- Needed: 60,000 a year, two per switch. Each separates two neighbouring poles of a 690 V, 250 A knife switch, holds their copper and carries the rotor.
- Millimetres: z runs rightward along the rotor axis from midway between the poles; x rearward, y up.
- Rotor: diameter 32.7; its blade openings start at z ±11.4.
- Terminals above and below, 3 thick, centred at z ±19.5.
- Earthed M4 rods at (−5, 36) and (5, −36) clamp the stack through 9.1 holes in the copper.
- Left neighbour's rod sleeves, diameter 8.8, reach z −7. Right neighbour's sockets, diameter 9.1, run from z 21 to 32.5.
- Chute cheeks from z ±6.5 to ±7.5, holes 4.3 at (−6, 23.6) and (10, 23.6).
- Blade pairs are 9.3 wide; their tips must show in front when open. With their springs the pairs are 16 wide and enter from behind.
- The lower breaks arc toward the rear, without chutes.
- Creepage 12.5.

One piece fills the space between two poles, so both seams fall within 1.5 mm of a pole's centre plane. Every window is then shared by two housings, and the part can be pressed from SMC along the rotor axis without slides. SMC insulates and keeps its shape beside warm copper.

- **Cross wall:** 3 mm thick. It runs on 16 mm behind the housing, because the lower arcs have no chute to keep them apart.
- **Bearing:** 33 mm at its narrowest, in a sleeve 21 mm long. That stops 0.9 mm short of the blade openings on each side.
- **Rods:** 8.8 mm spigots pass through the right-hand terminals and 11 mm beyond. With 1.7 mm across the tip, creepage is 12.7 mm. Sockets on the left take the neighbour's spigots.
- **Length:** 38.8 mm in a 39 mm pitch. The 0.2 mm gap makes the rods clamp copper, not plastic.
- **Openings:** 11 mm in front for the view, 17 mm behind to pass the 16 mm blade pack.

The model, in CadQuery:

```python
"""Middle housing."""

import cadquery as cq
from math import radians, tan

AXIS_Z = 81.5
PITCH = 39
DRAFT = 0.5
DEPTH = 40
HEIGHT = 88
CORNER = 4
WALL = 3
CHAMBER_H, FLOOR_R = 58, 1
SLEEVE_R, SLEEVE_L, SLEEVE_TIE = 18.5, 9, 24
CORINGS = ((7.5, 35.5), (-7.5, -35.5))
RECESS_BACK, RECESS_SILL, LEDGE_FOOT = -15, 10, 16
BARRIER_BACK, BARRIER_FOOT, BARRIER_TOP = 36, -38, 20  # the cross walls run on behind, between the lower arcs
WINDOW_W, WINDOW_SILL = 11, -25
HATCH_W = 17  # rear opening through which the contacts are fitted
RODS = ((-5, 36), (5, -36))
ROD_HOLE = 4.5
SPIGOT_D, SPIGOT_L = 8.8, 11  # sleeves each rod through the terminal and laps the seam
SEAM_GAP = 0.2  # the seams stay open, so that each rod clamps its row of terminals
BAR_W = 25
BAR_T = 3
SHOULDER, KNIFE_EDGE, KNIFE_BACK = 48, 19.5, 16
NECK_FRONT = -10
NECK = 42.5
KNIFE_TOP = 40
EYE_R = 7.6
KNIFE_NOSE, HORN_FRONT, HORN_FOOT, HORN_TOP = (-7.7, 18.3), -12, 24.4, 27.5  # the terminal's horn leads the arc into the chute
BEARING_D = 33
CHUTE_W = 24
CHUTE_T = 1
CHUTE_BACK = -14.3
CHUTE_FOOT = 14
CHUTE_PEG = 4
CHUTE_PEGS = ((-6, 23.6), (10, 23.6))
TAB_HEAD = 0.4


def span(x0, y0, x1, y1):
    """The corners of a rectangle."""
    return (x0, y0), (x1, y0), (x1, y1), (x0, y1)


def profile(corners, plane=cq.Plane.XY()):
    """An outline through corners (x, y) or (x, y, radius), counter-clockwise."""
    wire = cq.Wire.makePolygon([plane.toWorldCoords(c[:2]) for c in corners], close=True)
    for x, y, radius in (c for c in corners if len(c) == 3):
        corner = plane.toWorldCoords((x, y))
        nearest = min(wire.Vertices(), key=lambda v: (v.Center() - corner).Length)
        wire = wire.fillet2D(radius, [nearest])
    return cq.Workplane(plane).add(wire).toPending()


def rounded_rect(width, height, radius):
    return cq.Sketch().rect(width, height).vertices().fillet(radius).reset()


def steel(outline, mouth, floor, draft=DRAFT, radius=0):
    """The room that a drafted mould core leaves, from its mouth down to its floor."""
    core = outline.extrude(mouth - floor, taper=draft)
    if radius:
        core = core.faces(">Z").edges().fillet(radius)
    return core.mirror("XY", (0, 0, mouth / 2))


def bores(length, rotor=True):
    """The rods' holes and the rotor's bearing, narrowest at the cross wall."""
    flare = length * tan(radians(DRAFT))
    rod = cq.Solid.makeCone(ROD_HOLE / 2, ROD_HOLE / 2 + flare, length)
    holes = cq.Workplane("XY").pushPoints(RODS).eachpoint(lambda loc: rod.moved(loc))
    if rotor:
        holes = holes.add(cq.Solid.makeCone(BEARING_D / 2, BEARING_D / 2 + 2 * flare, length))
    return holes


def terminal_outline(top=AXIS_Z, shoulder=SHOULDER):
    front, z = RODS[0][0] - EYE_R, RODS[0][1]
    flat = EYE_R * tan(radians(22.5))
    root = flat + NECK_FRONT - front
    return [(*KNIFE_NOSE, 1.5), (-2, KNIFE_EDGE, 5), (KNIFE_BACK, KNIFE_EDGE, 5), (KNIFE_BACK, KNIFE_TOP, 2), (BAR_W / 2, NECK, 2),
            (BAR_W / 2, top, 1.5), (-BAR_W / 2, top, 1.5), (-BAR_W / 2, shoulder), (NECK_FRONT, shoulder),
            (NECK_FRONT, z + root, 1.5), (front, z + flat, 5), (front, z - flat, 5), (NECK_FRONT, z - root, 1.5),  # eye round the rod
            (NECK_FRONT, HORN_TOP + 1, 1.5), (HORN_FRONT, HORN_TOP, 1.5), (HORN_FRONT, HORN_FOOT, 2)]


def shell(length):
    """The outside of a housing, from the middle of its cross wall."""
    block = cq.Workplane("XY").placeSketch(rounded_rect(DEPTH, HEIGHT, CORNER)).extrude(length, taper=DRAFT)
    barrier = profile([(0, BARRIER_FOOT), (BARRIER_BACK, BARRIER_FOOT, CORNER), (BARRIER_BACK, BARRIER_TOP, CORNER), (0, BARRIER_TOP)])
    return block.union(barrier.extrude(WALL / 2))


def bearing_sleeve(floor):
    """The sleeve and its ties to the side walls, rounded into the cross wall."""
    outlines = (cq.Workplane("XY", origin=(0, 0, floor)).circle(SLEEVE_R),
                cq.Workplane("XY", origin=(0, 0, floor)).rect(DEPTH - 4, SLEEVE_TIE))
    reach = DEPTH / 2 - 1
    foot = cq.selectors.BoxSelector((-reach, -reach, floor - 0.1), (reach, reach, floor + 0.1))
    sleeve, ties = (
        cq.Workplane("XY")
        .box(DEPTH - 0.5, CHAMBER_H, floor, centered=(True, True, False))
        .union(outline.extrude(SLEEVE_L, taper=DRAFT))
        .edges(foot)
        .fillet(FLOOR_R)
        for outline in outlines
    )
    return sleeve.union(ties)


def half_pole(seam, shallow=False):
    """Half a contact chamber, from the middle of the cross wall to the seam. A shallow one has a higher floor; this part uses none."""
    floor, seat = WALL / 2, (PITCH - CHUTE_W) / 2 - CHUTE_T - 0.2
    ledge, roof, wall = seat - TAB_HEAD - 0.1, CHAMBER_H / 2, CHUTE_BACK + 0.3
    coring = rounded_rect(10, 7, 2)
    rooms = cq.Workplane("XY").placeSketch(
        rounded_rect(DEPTH - 2 * WALL, CHAMBER_H, 2),
        *[coring.moved(cq.Location(cq.Vector(x, y, 0))) for x, y in CORINGS],
    )
    half = (
        shell(seam)
        .cut(steel(rooms, seam, ledge if shallow else floor, radius=FLOOR_R))
        .union(bearing_sleeve(floor))
    )
    # ledge beside the chute
    beside = profile(span(1 - DEPTH / 2, LEDGE_FOOT, RECESS_BACK + WALL, CHAMBER_H / 2 + 1), cq.Plane.XY((0, 0, floor)))
    half = half.union(beside.extrude(ledge - floor, taper=DRAFT))
    boss = cq.Solid.makeCone(3.5, 3.3, seat)
    half = (
        half
        .union(cq.Workplane("XY").pushPoints(CHUTE_PEGS).eachpoint(lambda loc: boss.moved(loc)))
        .union(cq.Workplane("XY").pushPoints(CHUTE_PEGS).circle(CHUTE_PEG / 2).extrude(seat + 2.5))
    )
    recess = span(-DEPTH, RECESS_SILL, RECESS_BACK, HEIGHT)
    half = half.cut(steel(profile(recess), seam, floor))
    half = half.cut(steel(profile(recess), seam, ledge).rotate((0, 0, 0), (0, 0, 1), 180))  # vent for the lower break
    half = half.cut(steel(profile([(-DEPTH, roof - CORNER), (wall + 2.5, roof - CORNER), (wall + 2.5, roof - 0.5), (wall, roof + 4), (wall, HEIGHT), (-DEPTH, HEIGHT)]),
                          seam, ledge))
    for way, width in ((1, WINDOW_W), (-1, HATCH_W)):
        side = (PITCH - width) / 2
        face = cq.Plane(origin=(-way * DEPTH / 2, 0, 0), xDir=(0, way, 0), normal=(way, 0, 0))
        opening = profile([(WINDOW_SILL, side, 1.5), (CHUTE_FOOT, side), (CHUTE_FOOT, seam), (WINDOW_SILL - 0.2, seam)], face)
        half = half.cut(opening.extrude(WALL + 1))
    return half


def spigot_half():
    """The left half of a pole, with the pockets that hold its terminals."""
    floor = (PITCH - BAR_T) / 2
    seam = floor + BAR_T - SEAM_GAP
    pocket = profile(terminal_outline(), cq.Plane.XY((0, 0, floor))).offset2D(0.1, "intersection").extrude(BAR_T)
    spigots = (
        cq.Workplane("XY", origin=(0, 0, floor))
        .pushPoints(RODS)
        .circle(SPIGOT_D / 2)
        .extrude(BAR_T + SPIGOT_L, taper=DRAFT)
    )
    return (
        half_pole(seam)
        .cut(pocket)
        .cut(pocket.rotate((0, 0, 0), (0, 0, 1), 180))
        .union(spigots)
        .cut(bores(seam + SPIGOT_L + 1))
    )


def socket_half(shallow=False):
    """The right half of a pole, which lies toward -Z."""
    seam = (PITCH - BAR_T) / 2
    sockets = cq.Workplane("XY").pushPoints(RODS).circle(SPIGOT_D / 2 + 0.15)
    return (
        half_pole(seam, shallow)
        .cut(steel(sockets, seam, seam - SPIGOT_L - 0.5))
        .cut(bores(seam))
        .mirror("XY")
    )


result = spigot_half().union(socket_half())
```
